- Front half of an indoor robot's body. 50 a year.
- Datum: floor under the middle; x right, y forward, z up.
- Rear shell: joint at y 25. Blocks take M3 screws at y 40, z 300, 640 and 905, both sides.
- Scanner needs z below 215 free; shoulder piece starts at z 1100. Width limit 450.
- Console: its flat back leans 9° and lies 50 behind its face, whose centre is y 272, z 813.5. From there M5 screws at x 0 and ±72, 180 up and 330 down; leads 165 down, 70 × 60. An M3 screw in its back, at x 0 and 288 down, is turned with a hex key through this shell.
- Arms: M5 at (y 46, z 1022) and (68, 985). A 150 N lean at the hand is mostly taken by the console.
- Left flank, y 100: 16 mm stop button at z 700, 22 mm key switch at z 770; wall up to 3.5.
- Each flank: loudspeaker at y 25, z 365; light strip at z 250.

This is a skin almost 0.9 m tall, and 50 a year suit a forming tool. I form ABS over a raised tool to a wall of 3 mm, within what button and key switch accept. It narrows forwards from the seam with 2° of draft, so it lifts straight off.

The front is cut to a flat that leans 9°, where the console lies. Sheet stays thick on the tool's crown, so that flat is faced down to the wall. Screw holes and a 70 × 60 window for the leads go through it.

The body is 450 wide low down and tapers to the shoulders. The hem at z 216 keeps the scanner's view open. Each flank has a shallow dish, and its share of a curved 7 mm slot for sound and of a 12 mm high slot for light; both slots run on into the rear shell. Seam screws are countersunk and enter from the side, so a technician reaches them all.

The part in build123d (millimetres):

```python
"""Front shell."""

import math
from collections import namedtuple
from functools import cache
from build123d import *

WALL = 3  # thermoformed covers
BOND = 0.1  # glue line
PITCH = {2: 0.4, 3: 0.5, 4: 0.7, 5: 0.8, 6: 1, 8: 1.25}  # ISO coarse threads
CLEAR = {3: 3.4, 4: 4.5, 5: 5.5, 6: 6.6, 8: 9}
SUNK_HEAD, SUNK = 2.24, 0.15  # ISO 10642: head over thread, and how far it lies under the face
LEAD_IN = 0.5
SEAM = 25  # y of the body's side seams
FRAME_BOLT_X = 72
CROSSBAR_Z = (300, 640, 905)
SEAM_SCREW_Y = 15
BODY_ROWS = [
    (200, 207, -241, 241, 4.4, 4.4), (235, 221, -255, 255, 4.4, 4.4), (270, 225, -258, 264, 4.4, 4.4), (320, 223, -255, 278, 4.4, 4.3),
    (420, 212, -241, 298, 4.1, 3.9), (520, 200, -224, 292, 3.7, 3.5), (620, 188, -207, 277, 3.3, 3.3), (720, 176, -190, 261, 3.1, 3.2),
    (870, 156, -160, 237, 2.9, 3.2), (960, 144, -138, 223, 2.8, 3.3), (1020, 134, -120, 212, 2.6, 3.3), (1085, 121, -100, 193, 2.3, 3.1),
    (1145, 111, -86, 172, 2.05, 2.9)]
HEM, SHOULDER, NECK, SHELL_GAP = 216, 1100, 1129, 0.4
BODY_DRAFT = 2
SCOOP_Z, SCOOP_R = (410, 865), 2600  # the oval dish in each flank
SMILE_Z, SMILE_R, SMILE_ANGLE, SMILE_WIDE = 350, 80, 50, 7  # the speaker's curved slot
GLOW_Z, GLOW_Y, GLOW_HIGH = 250, 150, 12  # the light low on each flank
STOP_AT, RELEASE_AT = (100, 700), (100, 770)  # y and z of the stop button and of the brakes' key switch on the left flank
BEZEL, BEZEL_CORNER, BEZEL_LEAN, BEZEL_AT, BEZEL_DRAFT, BEZEL_EDGE, BEZEL_BLEND = (258, 385), 18, 11, (-204, 827), 1.3, 5, 3
ARM_SCREWS = [(46, 1022), (68, 985)]
CONSOLE_AT, CONSOLE_LEAN = (272, 813.5), 9
CONSOLE_DEEP = 50
SEAT_DEEP = CONSOLE_DEEP + BOND  # the flat of the front shell that the console is screwed to
CONSOLE_BOLT_UP, CONSOLE_LEADS, CONSOLE_LEADS_UP = (180, -330), (70, 60), -165
CHIN_POST = (0, -288)
STOP_D = 16  # threaded body in the hole
LOCK_BARREL = 22  # barrel thread, major diameter
LOCK_LUG = 11.3  # from the axis to the middle of the lug that keeps it from turning
X, Y, Z = Vector(1, 0, 0), Vector(0, 1, 0), Vector(0, 0, 1)
LOW = (Align.CENTER, Align.CENTER, Align.MIN)
SIDES = (1, -1)


def sin(angle):
    return math.sin(math.radians(angle))


def cos(angle):
    return math.cos(math.radians(angle))


def tan(angle):
    return math.tan(math.radians(angle))


CONSOLE = Plane((0, *CONSOLE_AT), -X, (0, cos(CONSOLE_LEAN), sin(CONSOLE_LEAN)))
REAR = Plane((0, *BEZEL_AT), X, (0, -cos(BEZEL_LEAN), sin(BEZEL_LEAN)))
Bore = namedtuple("Bore", "at along d depth kind", defaults=["plain"])  # kind: plain, reamed, sunk, spot (flat-bottomed), tapped or fine (through), blind (tapped) or dowel (blind, reamed)


def facing(at, way):
    """A place whose z axis points that way."""
    return Location(Plane(at, z_dir=way))


def span(x0, x1, y0, y1, z0, z1, mode=Mode.ADD):
    """A box between these faces, in the part that is being built."""
    with Locations(((x0 + x1) / 2, (y0 + y1) / 2, (z0 + z1) / 2)):
        Box(abs(x1 - x0), abs(y1 - y0), abs(z1 - z0), mode=mode)


def rod(at, way, d, length, mode=Mode.ADD):
    """A cylinder from a point, in the part that is being built."""
    with Locations(facing(at, way)):
        Cylinder(d / 2, length, align=LOW, mode=mode)


def pilot(thread):
    return round(thread - PITCH[thread] + 0.01, 1)


def sunk_head(d):
    """The head of the countersunk screw that a clearance hole takes."""
    return math.floor(d) * SUNK_HEAD


def drill(bores):
    """Drilled holes, in the part that is being built. Threads stand at their major diameter."""
    for at, way, d, depth, kind in bores:
        at, way = Vector(at), Vector(way)
        rod(at - way * 0.5, way, d, depth + 0.5, Mode.SUBTRACT)
        if kind == "blind":
            rod(at, way, pilot(d), depth + 3 * PITCH[d], Mode.SUBTRACT)
        if kind == "reamed":
            with Locations(facing(at, way), facing(at + way * (depth - 1), -way)):
                Cone(d / 2 + LEAD_IN, d / 2, LEAD_IN, align=LOW, mode=Mode.SUBTRACT)
        if kind == "dowel":
            with Locations(facing(at, way)):
                add(turned([(0, 0), (d + 2 * LEAD_IN, 0), (d, LEAD_IN), (d, depth), (0, depth + 0.3 * d)]), mode=Mode.SUBTRACT)
        if kind == "sunk":
            head = sunk_head(d)
            with Locations(facing(at, way)):
                add(turned([(0, -1), (head, -1), (head, SUNK), (0, SUNK + head / 2)]), mode=Mode.SUBTRACT)


def outline(points, radius=0, plane=Plane.XY):
    """A polygon with rounded corners."""
    with BuildSketch(plane) as sketch:
        area = sum(a[0] * b[1] - a[1] * b[0] for a, b in zip(points, [*points[1:], points[0]]))
        Polygon(*(points if area > 0 else points[::-1]), align=None)
        if radius:
            fillet(sketch.vertices(), radius)
    return sketch.sketch


def rounded(wide, high, radius, at=(0, 0), plane=Plane.XY):
    with BuildSketch(plane) as sketch:
        with Locations(at):
            RectangleRounded(wide, high, radius)
    return sketch.sketch


def pierce(sketch):
    """Cuts that sketch right through the part that is being built."""
    extrude(sketch, 400, both=True, mode=Mode.SUBTRACT)


def turned(profile):
    """A solid of revolution about z, from corners (diameter, z)."""
    with BuildPart() as part:
        revolve(outline([(d / 2, z) for d, z in profile], plane=Plane.XZ), Axis.Z)
    return part.part


def smooth(rows, at):
    """The row at that station, on curves that pass through the given rows and never overshoot them."""
    rates = [[(v - u) / (b[0] - a[0]) for u, v in zip(a, b)] for a, b in zip(rows, rows[1:])]
    slopes = [rates[0], *([2 * p * q / (p + q) if p * q > 0 else 0 for p, q in zip(a, b)] for a, b in zip(rates, rates[1:])), rates[-1]]
    k = max([0, *(i for i in range(len(rows) - 1) if rows[i][0] <= at)])
    step = rows[k + 1][0] - rows[k][0]
    t = (at - rows[k][0]) / step
    return [(1 + 2 * t) * (1 - t) ** 2 * a + t * (1 - t) ** 2 * step * p + t * t * (3 - 2 * t) * b + t * t * (t - 1) * step * q for a, b, p, q in zip(rows[k], rows[k + 1], slopes[k], slopes[k + 1])][1:]


def steps(low, high, count):
    return [low + (high - low) * k / count for k in range(count + 1)]


def oval_point(wide, deep, power, angle, half, z):
    """A point of a drafted half superellipse, by its angle from the seam."""
    reach = (abs(cos(angle)) ** power + abs(sin(angle)) ** power) ** (-1 / power)
    y = deep * reach * sin(angle)
    return Vector((wide - tan(BODY_DRAFT) * y) * reach * cos(angle), SEAM + half * y, z)


def body_row(z, half):
    wide, back, front, full_back, full_front = smooth(BODY_ROWS, z)
    return (wide, front - SEAM, full_front) if half > 0 else (wide, SEAM - back, full_back)


def body_point(z, angle, half, wall):
    """A point of the body at that height, wall inside its outer face."""
    on = lambda z, angle: oval_point(*body_row(z, half), angle, half, z)
    normal = (on(z, angle + 0.1) - on(z, angle - 0.1)).cross(on(z + 1, angle) - on(z - 1, angle)).normalized() * half
    level = Vector(normal.X, normal.Y)
    return on(z, angle) - level * (wall / level.length ** 2)


def half_section(points):
    """A section through these points, closed by a straight line."""
    curve = Edge.make_spline(points, parameters=list(range(len(points))))
    return Face(Wire([curve, Edge.make_line(points[-1], points[0])]))


@cache
def body_half(half, wall):
    """One half of the body, wall inside its outer face; it runs on past seam, hem and neck."""
    with BuildPart() as body:
        loft([half_section([body_point(z, angle, half, wall) for angle in steps(-9, 189, 26)]) for z in steps(BODY_ROWS[0][0], BODY_ROWS[-1][0], 34)])
    return body.part


def flank_x(y, z):
    wide, deep, power = body_row(z, 1 if y > SEAM else -1)
    off = abs(y - SEAM)
    return (wide - tan(BODY_DRAFT) * off) * (1 - (off / deep) ** power) ** (1 / power)


@cache
def scoop_axis():
    """x and z of the axis about which the dish in the right flank is curved."""
    low, high = (Vector(flank_x(SEAM, z), 0, z) for z in SCOOP_Z)
    centre = (low + high) / 2 + Y.cross(high - low).normalized() * math.sqrt(SCOOP_R ** 2 - (high - low).length ** 2 / 4)
    return centre.X, centre.Z


def skin_x(y, z):
    x, height = scoop_axis()
    return min(flank_x(y, z), x - math.sqrt((SCOOP_R + tan(BODY_DRAFT) * abs(y - SEAM)) ** 2 - (z - height) ** 2))


def on_flank(y, z, side=1):
    """The point of a flank at y and z, and the way out of it."""
    normal = Vector(side, skin_x(y - 0.5, z) - skin_x(y + 0.5, z), skin_x(y, z - 0.5) - skin_x(y, z + 0.5)).normalized()
    return Vector(side * skin_x(y, z), y, z), normal


def scoop(half, wall, side):
    x, z = scoop_axis()
    with BuildPart() as cutter:
        radius = SCOOP_R + wall
        with Locations(Plane((side * x, SEAM - half * 60, z), X * side, Y * half)):
            Cone(radius - 60 * tan(BODY_DRAFT), radius + 240 * tan(BODY_DRAFT), 300, align=LOW)
    return cutter.part


def bezel_boss(wall):
    """The raised housing of the rear display."""
    reach = SEAM + 10 - BEZEL_AT[0]
    grow = reach * tan(BEZEL_DRAFT) - wall
    with BuildPart() as boss:
        extrude(rounded(BEZEL[0] + 2 * grow, BEZEL[1] + 2 * grow, BEZEL_CORNER + grow, (0, BEZEL_AT[1]), Plane.XZ.offset(-SEAM - 10)), reach + 60, taper=BEZEL_DRAFT)
        split(bisect_by=REAR.offset(-wall), keep=Keep.BOTTOM)
        fillet(boss.faces().sort_by(Axis.Y)[0].edges(), BEZEL_EDGE + 1 - wall)
    return boss.part


@cache
def shell_form(half, wall):
    """What a body shell encloses, wall inside its outer face: at WALL it is the forming tool."""
    with BuildPart() as form:
        add(body_half(half, wall))
        for side in SIDES:
            add(scoop(half, wall, side), mode=Mode.SUBTRACT)
        if half > 0:
            split(bisect_by=CONSOLE.offset(-SEAT_DEEP - wall), keep=Keep.BOTTOM)
        else:
            add(bezel_boss(wall))
            fillet(form.faces().filter_by(GeomType.BSPLINE).sort_by(SortBy.AREA)[-1].inner_wires().edges(), BEZEL_BLEND + wall)
    return form.part


@cache
def shell_blank(half):
    with BuildPart() as blank:
        add(shell_form(half, 0))
        span(-300, 300, SEAM + half * SHELL_GAP / 2, half * 400, HEM, SHOULDER - BOND if half > 0 else NECK, Mode.INTERSECT)
        add(shell_form(half, WALL), mode=Mode.SUBTRACT)
    return blank.part


def flank_openings():
    """The light's slot and the speaker's slot, seen from the side."""
    with BuildSketch(Plane.YZ) as openings:
        with Locations((0, GLOW_Z)):
            SlotOverall(2 * GLOW_Y, GLOW_HIGH)
        with BuildLine(mode=Mode.PRIVATE) as smile:
            CenterArc((SEAM, SMILE_Z + SMILE_R), SMILE_R, -90 - SMILE_ANGLE, 2 * SMILE_ANGLE)
        SlotArc(smile.edge(), SMILE_WIDE)
    return openings.sketch


def console_leads_window():
    at = CONSOLE.from_local_coords((0, CONSOLE_LEADS_UP, -CONSOLE_DEEP))
    return rounded(*CONSOLE_LEADS, 10, (0, at.Z), Plane.XZ.offset(-at.Y))


def console_bolts():
    return [(x, up) for up in CONSOLE_BOLT_UP for x in (FRAME_BOLT_X, -FRAME_BOLT_X)]


def console_screws():
    return [(0, up) for up in CONSOLE_BOLT_UP]


def seam_block_plane(z, side):
    """A seam block's place: x out of the flank, y along the robot."""
    at, normal = on_flank(SEAM, z, side)
    return Plane(at - normal * WALL, normal, normal.cross(Y))


def seam_screw(half):
    """In a seam block: where a shell's screw enters it, and the way out."""
    return Vector(-SEAM_SCREW_Y * tan(BODY_DRAFT) - BOND, half * SEAM_SCREW_Y, 0), Vector(cos(BODY_DRAFT), half * sin(BODY_DRAFT), 0)


def seam_screws(half, out):
    at, way = seam_screw(half)
    return [Location(seam_block_plane(z, side)) * facing(at + way * out, way) for z in CROSSBAR_Z for side in SIDES]


def release_plane():
    at, normal = on_flank(*RELEASE_AT, -1)
    return Plane(at, Z.cross(normal), normal)


def shell_bores(half):
    bores = [Bore(at.position, -at.z_axis.direction, CLEAR[3], WALL + 1, "sunk") for at in seam_screws(half, WALL + BOND)]
    if half > 0:
        bores += [Bore(at, -normal, CLEAR[5], WALL + 1) for side in SIDES for y, z in ARM_SCREWS for at, normal in [on_flank(y, z, side)]]
        bores += [Bore(CONSOLE.from_local_coords((*at, -SEAT_DEEP)), -CONSOLE.z_dir, CLEAR[5], WALL + 1) for at in console_bolts() + console_screws()]
        bores.append(Bore(CONSOLE.from_local_coords((*CHIN_POST, -SEAT_DEEP)), -CONSOLE.z_dir, 8, WALL + 1))  # lets a hex key through to the screw in the console's back
        at, normal = on_flank(*STOP_AT, -1)
        bores.append(Bore(at, -normal, STOP_D + 0.5, WALL + 1))
        bores += [Bore(release_plane().from_local_coords((0, y)), -release_plane().z_dir, d, WALL + 1) for y, d in ((LOCK_LUG, 3.3), (0, LOCK_BARREL + 0.5))]  # the key switch's notch and hole
    return bores


with BuildPart() as shell:
    add(shell_blank(1))
    extrude(console_leads_window(), 30, both=True, mode=Mode.SUBTRACT)
    pierce(flank_openings())
    drill(shell_bores(1))

result = shell.part
```
